On its left side a grain tank has no ledge, so the frame of its extension needs something to sit on there. This part lies under the frame and hangs on two brackets bolted to the tank. One per kit, 200 a year.

From the middle of the frame's underside, at its inner edge:
- The frame is 60 mm deep and 770 mm long here. Two 5/16 in bolts come down through it, 22 mm either side of the middle and 32 mm outward.
- The brackets stand against an upright plane 65 mm outward, centred 240 mm either side. Each takes two 5/16 in bolts 60 mm apart, 25 mm down.
- A tank fitting 80 mm wide at the middle comes up to 45 mm below the frame.

Tanks vary: allow 5 mm in and out and 15 mm along. The load is 3.3 kN, spread along the frame.

It has one level face under the frame and one upright face for the brackets, so it is an angle: 3 mm S235, 620 mm long, laser cut with one fold. The flange is 55 mm wide and the web 50 mm high, its outer face on the brackets' plane. The frame's own outer wall then stands close above the web, and the flange hardly bends.

Slots take up the tank's scatter. Two of 9 × 20 mm in the flange give 5.5 mm in and out. In the web, each pair of bracket bolts shares one slot of 9 × 105 mm, which gives 18 mm along either way.

An arc of 200 mm radius, 15 mm high, is cut from the web's lower edge to clear the tank fitting. That leaves 35 mm of web at mid length. If the angle had to span the 480 mm between brackets without the frame's help, it would see 140 N·m, or about 140 MPa. Mild steel is enough.

CAD program (FreeCAD, mm):

```python
"""Support angle. Carries the left side of the frame; drawn from the frame's underside."""

import FreeCAD as App
import Part
from FreeCAD import Vector

HANDS = (-1, 1)
PLATE = 3
BEND = 3
BOLT_HOLE, BOLT_SLOT = 9, 20  # for 5/16 in bolts
SUPPORT_L, SUPPORT_H, SUPPORT_W, SUPPORT_BOLT, SUPPORT_OUT = 620, 50, 55, (22, 32), 65
RELIEF_R, RELIEF_H = 200, 15
HANGER_AT = 240
HANGER_BOLT = 25
HANGER_SLOT = 105


def fillet_bend(shape, y, z, radius):
    """Fillet the lengthwise edge that runs through (0, y, z)."""
    middle = Vector(0, y, z)
    edges = [e for e in shape.Edges if e.CenterOfMass.distanceToPoint(middle) < 1e-4]
    return shape.makeFillet(radius, edges)


def slot(center, length, width, along, depth):
    """Round-ended slot, its length along the unit vector along, extruded by depth."""
    end = along * (width / 2)
    side = depth.cross(along).normalize() * (width / 2)
    reach = along * ((length - width) / 2)
    a, b = center - reach, center + reach
    wire = Part.Wire([
        Part.LineSegment(a - side, b - side).toShape(),
        Part.Arc(b - side, b + end, b + side).toShape(),
        Part.LineSegment(b + side, a + side).toShape(),
        Part.Arc(a + side, a - end, a - side).toShape(),
    ])
    return Part.Face(wire).extrude(depth)


profile = [
    (SUPPORT_OUT, -SUPPORT_H),
    (SUPPORT_OUT, 0),
    (SUPPORT_OUT - SUPPORT_W, 0),
    (SUPPORT_OUT - SUPPORT_W, -PLATE),
    (SUPPORT_OUT - PLATE, -PLATE),
    (SUPPORT_OUT - PLATE, -SUPPORT_H),
]
outline = Part.makePolygon([Vector(-SUPPORT_L / 2, y, z) for y, z in profile + profile[:1]])
angle = Part.Face(outline).extrude(Vector(SUPPORT_L, 0, 0))
angle = fillet_bend(angle, SUPPORT_OUT - PLATE, -PLATE, BEND)
angle = fillet_bend(angle, SUPPORT_OUT, 0, BEND + PLATE)

bolt_slots = [
    slot(Vector(hand * SUPPORT_BOLT[0], SUPPORT_BOLT[1], 0),
         BOLT_SLOT, BOLT_HOLE, Vector(0, 1, 0), Vector(0, 0, -PLATE))
    for hand in HANDS
]

hanger_slots = [
    slot(Vector(hand * HANGER_AT, SUPPORT_OUT - PLATE, -HANGER_BOLT),
         HANGER_SLOT, BOLT_HOLE, Vector(1, 0, 0), Vector(0, PLATE, 0))
    for hand in HANDS
]
# relief for the tank's fittings
relief = Part.makeCylinder(
    RELIEF_R,
    PLATE,
    Vector(0, SUPPORT_OUT - PLATE, RELIEF_H - SUPPORT_H - RELIEF_R),
    Vector(0, 1, 0),
)

result = angle
for tool in bolt_slots + hanger_slots + [relief]:
    result = result.cut(tool)
Part.show(result)
```
